A toy drone of 30 g stands and lands on four of these, one under each motor pod.
- The pod ends in a flat of 3.6 mm diameter, 2.5 mm above the ground.
- In its middle is a 1.6 mm hole through a floor 1.0 mm thick.
- Above the floor the pod opens into a bowl, 2.4 mm across at the bottom and 4.0 mm across 1.4 mm higher. Motor leads cross the bowl from about 2.8 mm above the floor.
- The lowest other part of the craft is 1.8 mm off the ground.
- It should soften falls from 1 m, not slide on a table and not mark it.
- It is fitted from outside in one push and stays in.
- The yearly need is 800,000.

Grip, softness and a push fit all ask for an elastic material, so the foot is one injection moulding in TPE with no glue or screw.

The pad is 3.4 mm across, just inside the pod's flat, and 2.5 high, which sets the craft's ground clearance. A 1.45 mm radius rounds its sole, so it rolls over edges instead of catching. The 1.6 mm stem fills the hole. Above it a bead of 2.1 mm overlaps the floor by 0.25 all round and tapers to 1.1 at the top, so it finds the hole and squeezes through. It ends 1.1 mm above the floor, well under the leads.

The mould parts at the pad's shoulder. The bead is an undercut, but TPE is soft enough to strip out of the core, so no slide is needed.

CAD program (CadQuery, mm):

```python
"""Foot."""

import cadquery as cq

SEAM = 16  # where the lower shell meets frame and canopy
POD_R = 4.2
CUP = [(1.8, 2.5), (2.4, 3.3), (3, 4.8), (3.55, 6.2), (3.95, 8), (4.13, 11.5), (POD_R, SEAM)]
CUP_BOWL = [(1.2, 3.5), (2, 4.9), (2.5, 6.3)]
FOOT_D, FOOT_STEM, FOOT_BEAD = 3.4, 1.6, 2.1

sole, floor = CUP[0][1], CUP_BOWL[0][1]
foot = (
    cq.Workplane("XZ")
    .moveTo(0, 0)
    .lineTo(FOOT_D / 2 - 1.45, 0)
    .tangentArcPoint((FOOT_D / 2, 1.45), relative=False)
    .lineTo(FOOT_D / 2, sole)
    .lineTo(FOOT_STEM / 2, sole)  # stem and bead
    .lineTo(FOOT_STEM / 2, floor)
    .lineTo(FOOT_BEAD / 2, floor)
    .lineTo(FOOT_BEAD / 2, floor + 0.25)
    .lineTo(FOOT_STEM / 2 - 0.25, floor + 1.1)
    .lineTo(0, floor + 1.1)
    .close()
    .revolve(360, (0, 0, 0), (0, 1, 0))
)

result = foot
```
